- Carries a robot's hand on its wrist, which swings 45 degrees each way about an upright axis.
- Datum: the wrist axis at forearm height; x points to the hand.
- Above: the servo's 20 mm horn, face at 33 mm up, with M3 threads on a 14 mm circle at 45 degrees.
- Below: a 624 bearing (4 x 13 x 5) on the fixed wrist housing, between 21 and 26 mm down. It must carry no end load once assembled.
- Hand: a flat face at x = 30 with M3 threads 7 mm either side, 17 above and 7 below. Screws enter from the wrist side.
- The housing's corners reach 23.3 mm from the axis.
- Load: 3 kg held 86 mm from the axis, on a hand of 0.75 kg; servo peak 7 N m.
- 60 a year.

A hand held from the horn alone would tilt it, so the yoke reaches round the housing to the bearing below. It's one 3 mm strip of 5052, 26 mm wide, with two bends of 4 mm inside radius. The ears end in a 13 mm radius about the axis.

The weight of load and hand, 37 N at 30 mm, bends the upper ear by 1.1 N m, or 28 MPa. The servo's 7 N m acts across the ear's width and gives 23 MPa at the screw holes. Past the bend it twists the back above the upper hand screws, and that is the highest stress: 96 MPa in shear. Typical 5052-H32 yields at 111 MPa in shear, the weakest that the grade allows (160 MPa in tension) at 92. The surface of such a sheet may yield a little at the servo's full peak, but the whole section gives way only at 10 N m.

The back's inner face is at 27 mm, and button heads still clear the swinging corners by 2 mm. The lower ear starts 22 mm down, 1 mm below the bearing's upper face. Its hole is 13.04 mm, and the bearing is bonded in: it slides to its own height before the compound sets, so folding errors put no end load on it.

The part in OpenSCAD (millimetres):

```openscad
// Wrist yoke. The origin is the brief's, but x runs the other way: the hand lies toward -x.

$fn = 96;
eps = 0.01;

PLATE = 3;  // the yoke's sheet
BEND = 4;  // inside radius of its folds
CLEAR_3 = 3.4;

HORN_TOP = 19;
HORN_SCREWS = polar(14, 4);
WRIST_ZS = [-20, 28];
WRIST_LEDGE = 14;
BEARING_624 = [4, 13, 5];
WRIST_FOOT = WRIST_ZS[0] - 1;
YOKE_X = -30;
YOKE_W = 26;
YOKE_LOW = WRIST_FOOT - 1;  // the lower ear stands clear: its bearing finds its height before the retaining compound sets
YOKE_SEAT = BEARING_624[1] + 0.04;
YOKE_SCREWS = [for (y = [-7, 7], z = [-7, 17]) [y, z]];

y = YOKE_W / 2;
top = WRIST_LEDGE + HORN_TOP + PLATE;
low = YOKE_LOW - PLATE;

function polar(circle, count, start = 45) =
    [for (k = [0 : count - 1]) let (a = start + 360 * k / count) circle / 2 * [cos(a), sin(a)]];

// A hole down from z = 0, open at both ends.
module drilled(d, depth) {
    translate([0, 0, -depth - eps])
        cylinder(d = d, h = depth + 2 * eps);
}

// The area inside the folds' centres, open-ended toward +x.
module core() {
    r = BEND + PLATE;
    translate([YOKE_X + r, low + r])
        square([y + 1 - YOKE_X - r, top - low - 2 * r]);
}

// The folded sheet, seen from the side: x across, z up.
module fold_profile() {
    difference() {
        offset(r = BEND + PLATE) core();
        offset(r = BEND) core();
    }
}

// The yoke from above, with round ends on the ears.
module outline() {
    hull() {
        circle(r = y);
        translate([YOKE_X - 1, -y])
            square([1 - YOKE_X, YOKE_W]);
    }
}

module yoke() {
    difference() {
        intersection() {
            rotate([90, 0, 0])
                linear_extrude(YOKE_W + 2, center = true)
                    fold_profile();
            translate([0, 0, low - 1])
                linear_extrude(top - low + 2)
                    outline();
        }
        for (p = HORN_SCREWS)
            translate([p[0], p[1], top])
                drilled(CLEAR_3, PLATE);
        translate([0, 0, YOKE_LOW])
            drilled(YOKE_SEAT, PLATE);
        for (p = YOKE_SCREWS)
            translate([YOKE_X, p[0], p[1]])
                rotate([0, -90, 0])
                    drilled(CLEAR_3, PLATE);
    }
}

yoke();
```
